Two battery breakers in a -48 V power shelf share one conductor to the current shunt. Datum: x middle, y back from the front, z up from the underside; mm.
- Breaker clamps open downward at z 63.5, y 71.5, x 40.5 and 67.5. Each takes a blade up to 12.6 x 3, 13 deep.
- A breaker must lift straight up off its blade for replacement.
- Behind them a steel carrier plate stands at y 99 to 101, with its lower edge at z 66. Its legs reach the deck at x 35 to 51 and 128 to 140.
- The steel deck's top is at z 45.5. An insulating liner on it, up to z 46, ends at y 96; behind that the deck is bare.
- The shunt's end has its upper face at z 98.5, with an M8 bolt at x 72, y 130.
- Current: 125 A from a breaker, 200 A together.
- One for each shelf, 3,000 a year.

The breakers lift upward, so the conductor meets them with two upright fingers, 12 x 3 and 12 deep in the clamps. At 125 A that is 3.5 A/mm².

From the fingers it must get behind the steel carrier plate. It turns back and runs under the plate at z 53 to 56, which leaves 10 to the plate's edge, 7 to the liner and 7.5 to the bare deck behind it. A 28 wide tail passes between the carrier's legs, rises 7.5 behind the plate and turns back onto the shunt.

The tail is 84 mm², or 2.4 A/mm² at 200 A. Beside the 9 mm bolt hole 57 mm² is left, which gives 3.5. The left finger's current reaches the tail through a 16.5 x 3 spine, at 2.5.

Copper 3 thick is laser-cut and folded in one piece, so there are no joints between breaker and shunt. Tin keeps the contact faces sound.

The model, in FreeCAD:

```python
"""Battery comb."""

import FreeCAD as App
import Part
from FreeCAD import Vector


def both(half, about=0):
    return about - half, about + half


T = 1.2
BAR_T = 3
BAR_W = 28
CLEAR = {3: 3.4, 4: 4.5, 5: 5.5, 6: 6.6, 8: 9}
MODULE_H = 42
STAKE_H = 0.5
FLOOR_TOP = STAKE_H + T
DECK_Z = FLOOR_TOP + MODULE_H + 0.6
DECK_TOP = DECK_Z + T
POLE = 18
BREAKER_H = 81
RAIL_Z = 104
CARRIER_Y = 99
RAIL_Y = CARRIER_Y - 7.5
ROW_START, CLAMP_Y = -189, RAIL_Y - 20
BREAKER_Z = RAIL_Z - BREAKER_H / 2
WIDE_POLE = 1.5 * POLE
BATTERY_XS = [ROW_START + 12 * POLE + WIDE_POLE * (i + 0.5) for i in range(2)]
POST_H = 50
LEVEL = DECK_TOP + POST_H
COMB_Z, RISER_Y = 54.5, CARRIER_Y + 11
BATTERY_X = 72
SHUNT_Y = 130
BATTERY_FINGER_W = 12
FINGER_L = 12


def strip(outline, inside, outside, width, x):
    """Folded bar: its (y, z) outline is extruded about x, then rounded at the inside and outside corners of its bends."""
    points = [Vector(x - width / 2, y, z) for y, z in outline]
    folded = Part.Face(Part.makePolygon(points + points[:1])).extrude(Vector(width, 0, 0))
    for corners, radius in ((inside, BAR_T), (outside, 2 * BAR_T)):
        for y, z in corners:
            corner = Vector(x, y, z)
            edge = min(folded.Edges, key=lambda e: e.CenterOfMass.distanceToPoint(corner))
            folded = folded.makeFillet(radius, [edge])
    return folded


fingers = BATTERY_XS
finger_w = BATTERY_FINGER_W
tail_x = BATTERY_X
bolt_y = SHUNT_Y
seat = LEVEL + BAR_T

# Fingers rise into the breakers; the tail runs under the carrier and up to its bolt
z, spine_y = seat + BAR_T / 2, CLAMP_Y + 7
finger_back, finger_front = both(BAR_T / 2, CLAMP_Y)
riser_back, riser_front = both(BAR_T / 2, RISER_Y)
comb_bottom, comb_top = both(BAR_T / 2, COMB_Z)
tail_bottom, tail_top = both(BAR_T / 2, z)
finger_end, tail_end = BREAKER_Z + FINGER_L, bolt_y + 13

ends = fingers[0] - finger_w / 2, max(fingers[-1] + finger_w / 2, tail_x + BAR_W / 2)
comb = Part.makeBox(
    ends[1] - ends[0], CARRIER_Y - 4 - spine_y, BAR_T, Vector(ends[0], spine_y, comb_bottom)
)

for x in fingers:
    comb = comb.fuse(
        strip(
            [
                (finger_back, finger_end),
                (finger_back, comb_bottom),
                (spine_y, comb_bottom),
                (spine_y, comb_top),
                (finger_front, comb_top),
                (finger_front, finger_end),
            ],
            [(finger_front, comb_top)],
            [(finger_back, comb_bottom)],
            finger_w,
            x,
        )
    )

comb = comb.fuse(
    strip(
        [
            (spine_y, comb_bottom),
            (riser_front, comb_bottom),
            (riser_front, tail_bottom),
            (tail_end, tail_bottom),
            (tail_end, tail_top),
            (riser_back, tail_top),
            (riser_back, comb_top),
            (spine_y, comb_top),
        ],
        [(riser_back, comb_top), (riser_front, tail_bottom)],
        [(riser_front, comb_bottom), (riser_back, tail_top)],
        BAR_W,
        tail_x,
    )
)

comb = comb.cut(Part.makeCylinder(CLEAR[8] / 2, 2 * BAR_T, Vector(tail_x, bolt_y, z - BAR_T)))

result = comb.removeSplitter()
Part.show(result)
```
